We need a tube that pushes an insert out of a pocket into a hose outlet and then blows it away with air at 5 bar. The insert is 7.5 mm in diameter with an open 4.2 mm bore, so a jet along the axis would go straight through it.

The tube screws into a moving head: M6 thread, 10 mm deep, with a thin lock nut 3.2 mm high on the outside and air arriving on the axis. Measured from the head's face, when back:
- 54.5 to 87.3 mm: a 6.2 mm hole in the guide.
- From 87.4 mm: a blade that crosses the tube's path. The tip must stay clear of it.
- 106.5 mm: the guide's front face, beyond which the outlet has an 8.2 mm bore.

The head moves 40 mm forward. Air should escape only in the forward position. It comes through a valve of its own and a throttle, and the head's cylinder has a switch at each end. A jam can load the tip with the cylinder's full 100 N. One per feeder, 60 a year.

The air has to reach the insert's rim, so the tip is closed and the air leaves sideways. Stainless tube of 6 mm outside and 3 mm bore is faced and chamfered. The tip is reamed to 3.98 mm, 8 mm deep, for a pressed 4 mm pin. A 2.5 mm hole crosses the tube 11 mm behind the tip, clear of the pin.

From the head's face to the tip is 86 mm, which stays 1.4 mm short of the blade. When back, the cross hole lies at 75 mm, covered by the guide. Forward, it is at 115 mm, inside the outlet. There the air runs forward through the 1.1 mm space round the tube and strikes the rim.

The guide covers the cross hole but doesn't seal it: there is 0.1 mm all round the tube, and after about 11 mm of travel the hole comes out into the blade's channel. So the air's valve must open only when the cylinder's forward switch has answered, and shut before the head goes back.

The other end has 14 mm of M6 thread: 8 mm in the head and the rest for the lock nut. It goes in with thread sealant, since the nut locks it but doesn't hold the air. Its root is the weakest section, about 10.8 mm², so 100 N gives 9 MPa.

CAD program (FreeCAD, mm):

```python
"""Nozzle."""

import FreeCAD as App
import Part
from FreeCAD import Vector

PITCH = {3: 0.5, 4: 0.7, 5: 0.8, 6: 1, 8: 1.25, 10: 1.5, 12: 1.75}  # ISO 261, coarse
DOWEL_TIGHT = 3.98
NOZZLE_D = 6
NOZZLE_BORE = 3
NOZZLE_L = 94
NOZZLE_CHAMFER = 0.4
NOZZLE_IN = 8
NOZZLE_PLUG, NOZZLE_PORT_D, NOZZLE_PORT_BACK = 8, 2.5, 11  # the tip is plugged and the air leaves sideways, so that it meets the insert's rim, not its bore
UP = Vector(0, 0, 1)
DOWN = Vector(0, 0, -1)
RIGHT = Vector(1, 0, 0)


def spun(points):
    """Revolves a half section, given as (radius, height), about z."""
    section = [Vector(x, 0, z) for x, z in points]
    face = Part.Face(Part.makePolygon(section + section[:1]))
    return face.revolve(Vector(0, 0, 0), UP, 360)


r, c, lead, tip = NOZZLE_D / 2, NOZZLE_CHAMFER, 0.7 * PITCH[NOZZLE_D], NOZZLE_L - NOZZLE_IN
tube = spun([(NOZZLE_BORE / 2, -NOZZLE_IN), (r - lead, -NOZZLE_IN), (r, lead - NOZZLE_IN), (r, tip - c), (r - c, tip), (NOZZLE_BORE / 2, tip)])
tube = tube.cut(Part.makeCylinder(DOWEL_TIGHT / 2, NOZZLE_PLUG, Vector(0, 0, tip), DOWN))
tube = tube.cut(Part.makeCylinder(NOZZLE_PORT_D / 2, NOZZLE_D + 2, Vector(-r - 1, 0, tip - NOZZLE_PORT_BACK), RIGHT))

result = tube
Part.show(result)
```
